A toy-sized right-angle gearbox splits on the plane through its motor's axis. You design the half that bolts to the chassis bracket. Distances in mm: x from the output axis towards the motor, depth from the split.

- Output shaft: 5.4 across, 7 collar ending at depth 6.6. It loads this half with 8 N. A 17 gear on the same axis reaches depth 0.9.
- Gear pin: 2 across, x 12, fixed, its end at depth 8.4. A crown gear on it has its hub face at depth 5.2 and a 17.8 disc whose back is at 4.2. The motor's pinion pushes on that disc near x 20.
- Motor: 20 across with flats 15 apart, front face at x 26, nose 6 across. An elastic strap from its tail needs a hook at x 30.4.
- Bracket: flat, at depth 9.4, two M3 bolts at x 20, 17.5 apart.

It holds grease and gets opened for repair. Yearly need: 20,000.

Grease, repair and 20,000 pieces a year point to a moulded ABS shell that closes with screws. Walls are 1.0 to 1.2 mm, and everything draws straight from the split, so the tool needs no slides. The two corners by the motor are solid round their holes, up to 4.4 mm thick: they set the cooling time and may sink. A window under the strap's hook lets the core form its underside.

A 1.2 mm floor is too short a bearing for the shaft. An inner boss lengthens the 5.6 mm hole to 2.6 mm, of which 2.3 is straight: 8 N / (5.4 × 2.3) = 0.6 MPa.

The gear pin presses into a blind 1.98 mm hole, in a boss whose end carries the crown gear's hub. A small pad stands 0.05 mm behind the disc at x 20.3, so the motor's pinion cannot tip the gear out of mesh.

Four 1.6 mm pegs line up the halves. Two 1.6 mm pilot holes take tapping screws near the motor, and the bracket bolts pass through bosses. The motor sits in a half socket 11 mm long, with 0.1 mm of play.

The part in build123d (millimetres):

```python
"""Case base. The half towards the bracket: pegs, the screws' pilot holes, the gear pin's seat and the crown's pad.

The origin is on the output axis at the split; the motor lies towards -x, and depth runs towards -z.
"""

import functools
import math
from build123d import *

DRAFT = 0.7  # degrees, on the case's walls, bosses and bolt holes
M3_CLEAR = 3.2
SLIP = 0.2
LEAD_IN = 0.3
PIN_D = 2  # the gear pin, ISO 2338
PIN_TIGHT = PIN_D - 0.02
CASE_NOSE, CASE_REAR, CASE_H, CASE_T = 11.2, -26, 22.4, 18.8
CASE_WALL, CASE_CORNER, CASE_EDGE = 1.2, 4.5, 0.5
MOUNT_X, MOUNT_PITCH, MOUNT_BOSS = -20, 17.5, 5.4
TAB_L, TAB_W, TAB_T, TAB_HOLE = 5, 5, 2.6, 2.6
SOCKET_END, SOCKET_D, SOCKET_T = -37, 22.2, 17.4
LUG_X, LUG_L, LUG_W, LUG_H, LUG_LIP = -30.4, 1.8, 3.4, 2.1, 1.2
PEGS, PEG_D, PEG_H, PEG_BOSS = ((8.3, 8.3), (-23.8, 8.9)), 1.6, 2.2, 3.8
CASE_SCREW = (-23, 5.3)
CASE_SCREW_BOSS, CASE_SCREW_DEEP = 5, 7.2
SCREW_2_PILOT = 1.6
SHAFT_D = 5.4
BEARING_D, BEARING_Z = 8, 6.8  # a boss inside each half lengthens the shaft's bearing
MOTOR_PLAY, NOSE_PLAY = 0.1, 0.05  # of the motor's can and nose in their seats
CASE_FLOOR = CASE_T / 2 - CASE_WALL
MODULE = 0.5
PINION = (16, 0.25, 4.7, 3.4)
WHEEL = (32, -0.25, 8.5, 7.2)
GEAR_PIN_X = -MODULE * (PINION[0] + WHEEL[0]) / 2
CROWN_R = 8.9
CROWN_Z = (-5.2, -4.2, -2.8, 1.3)  # hub, disc, pinion, top; the hub stands on its seat
CROWN_PAD_D, CROWN_PAD_GAP = 2.4, 0.05  # behind the mesh, it keeps the crown from tipping away from the motor's pinion
HUB_D = 4.6
GEAR_PIN_FROM = -8.4
MOTOR_D = 20
MOTOR_FLATS = 15
MOTOR_NOSE = (6, 1.6)
STRAP_T = 1.1
TAPER = math.tan(math.radians(DRAFT))


def turned(*profile):
    """A solid of revolution about z from (radius, z) corners."""
    with BuildPart(mode=Mode.PRIVATE) as solid:
        with BuildSketch(Plane.XZ):
            Polygon(*profile, align=None)
        revolve(axis=Axis.Z)
    return solid.part


def post(d, root, tip):
    """A drafted round boss or core pin about z, d across at its root."""
    return turned((0, root), (d / 2, root), (d / 2 - TAPER * abs(tip - root), tip), (0, tip))


def rod(d, start, end):
    return turned((0, start), (d / 2, start), (d / 2, end), (0, end))


def bore(d, mouth, end):
    """A straight bore about z with a lead-in at its mouth."""
    return turned((0, mouth), (d / 2 + LEAD_IN, mouth), (d / 2, mouth + math.copysign(LEAD_IN, end - mouth)), (d / 2, end), (0, end))


def double_d(d, flats):
    """A circle with two flats that face y."""
    with BuildSketch(mode=Mode.PRIVATE) as section:
        Circle(d / 2)
        Rectangle(2 * d, flats, mode=Mode.INTERSECT)
    return section.sketch


def case_outline(inset):
    with BuildSketch(mode=Mode.PRIVATE) as outline:
        with Locations(((CASE_NOSE + CASE_REAR) / 2, 0)):
            Rectangle(CASE_NOSE - CASE_REAR - 2 * inset, CASE_H - 2 * inset)
        fillet(outline.vertices().group_by(Axis.X)[-1], CASE_CORNER - inset)
    return outline.sketch


def both_sides(*places):
    return Locations(*[(x, side * y) for x, y in places for side in (-1, 1)])


def socket_solid(d, flats, start, end):
    """The upper half of a double-D prism along x, with drafted ends."""
    with BuildPart(mode=Mode.PRIVATE) as prism:
        with BuildSketch(Plane.YZ.offset(start - 1)):
            add(double_d(d, flats))
        extrude(amount=end - start + 2)
        with BuildSketch(Plane.XZ):
            Polygon((start, 0), (end, 0), (end - TAPER * d, d), (start + TAPER * d, d), align=None)
        extrude(amount=d, both=True, mode=Mode.INTERSECT)
    return prism.part


def lug_window():
    """The opening through which the mould forms the underside of the strap's hook."""
    with BuildPart(mode=Mode.PRIVATE) as window:
        with Locations((LUG_X, 0, MOTOR_FLATS / 2 - 1)):
            Box(LUG_LIP + 0.4, LUG_W + 1, (SOCKET_T - MOTOR_FLATS) / 2 + 1 + STRAP_T + 0.1, align=(Align.MIN, Align.CENTER, Align.MIN))
    return window.part


@functools.cache
def case_shell():
    """What both halves share, lying on the parting plane z = 0."""
    with BuildPart(mode=Mode.PRIVATE) as room:
        extrude(case_outline(CASE_WALL), amount=CASE_FLOOR, taper=DRAFT)
        with both_sides(PEGS[0]):
            add(post(PEG_BOSS, CASE_FLOOR, 0), mode=Mode.SUBTRACT)
        with both_sides((MOUNT_X, MOUNT_PITCH / 2)):
            add(post(MOUNT_BOSS, CASE_FLOOR, 0), mode=Mode.SUBTRACT)
        with both_sides(CASE_SCREW, (CASE_SCREW[0], MOUNT_PITCH / 2)):
            add(post(CASE_SCREW_BOSS, CASE_FLOOR, 0), mode=Mode.SUBTRACT)
    with BuildPart(mode=Mode.PRIVATE) as shell:
        extrude(case_outline(0), amount=CASE_T / 2, taper=DRAFT)
        fillet(shell.edges().group_by(Axis.Z)[-1].filter_by(lambda e: e.center().X > CASE_REAR + 1), CASE_EDGE)
        add(socket_solid(SOCKET_D - 0.1, SOCKET_T, SOCKET_END, CASE_REAR + 0.5))
        with Locations((CASE_NOSE - 0.5, 0)):
            Box(TAB_L + 0.5, TAB_W, TAB_T / 2, align=(Align.MIN, Align.CENTER, Align.MIN))
        with BuildSketch(Plane.XZ):
            foot, lip, top = SOCKET_T / 2 - 0.5, SOCKET_T / 2 + STRAP_T + 0.1, SOCKET_T / 2 + LUG_H
            Polygon((LUG_X - LUG_L, foot), (LUG_X, foot), (LUG_X, lip), (LUG_X + LUG_LIP, lip), (LUG_X + LUG_LIP, top), (LUG_X - LUG_L / 2, top), (LUG_X - LUG_L, lip), align=None)
        extrude(amount=LUG_W / 2, both=True)
        add(max(room.solids(), key=lambda s: s.volume), mode=Mode.SUBTRACT)
        add(socket_solid(MOTOR_D + MOTOR_PLAY, MOTOR_FLATS + MOTOR_PLAY, SOCKET_END - 1, CASE_REAR + 0.05), mode=Mode.SUBTRACT)
        add(lug_window(), mode=Mode.SUBTRACT)
        with Locations((CASE_REAR, 0)):
            Cylinder((MOTOR_NOSE[0] + NOSE_PLAY) / 2, 3 * CASE_WALL, rotation=(0, 90, 0), mode=Mode.SUBTRACT)
        add(post(BEARING_D, CASE_FLOOR + 0.5, BEARING_Z))
        add(bore(SHAFT_D + SLIP, BEARING_Z, CASE_T), mode=Mode.SUBTRACT)
        with Locations((CASE_NOSE + TAB_L / 2, 0)):
            add(rod(TAB_HOLE, 0, TAB_T), mode=Mode.SUBTRACT)
        with both_sides((MOUNT_X, MOUNT_PITCH / 2)):
            add(post(M3_CLEAR + 0.1, 0, CASE_T / 2), mode=Mode.SUBTRACT)
    return shell.part


seat, disc = CROWN_Z[:2]
with BuildPart() as base:
    add(case_shell().rotate(Axis.X, 180))
    with both_sides(*PEGS):
        add(turned((0, -1), (PEG_D / 2, -1), (PEG_D / 2, PEG_H - 0.3), (PEG_D / 2 - 0.3, PEG_H), (0, PEG_H)))
    with both_sides(CASE_SCREW):
        add(bore(SCREW_2_PILOT, 0, -CASE_SCREW_DEEP), mode=Mode.SUBTRACT)
    with Locations((GEAR_PIN_X, 0)):
        add(post(HUB_D, -CASE_FLOOR - 0.5, seat))
        add(bore(PIN_TIGHT, seat, GEAR_PIN_FROM), mode=Mode.SUBTRACT)
    with Locations((GEAR_PIN_X - CROWN_R + CROWN_PAD_D / 4, 0)):
        add(post(CROWN_PAD_D, -CASE_FLOOR - 0.5, disc - CROWN_PAD_GAP))

result = base.part
```
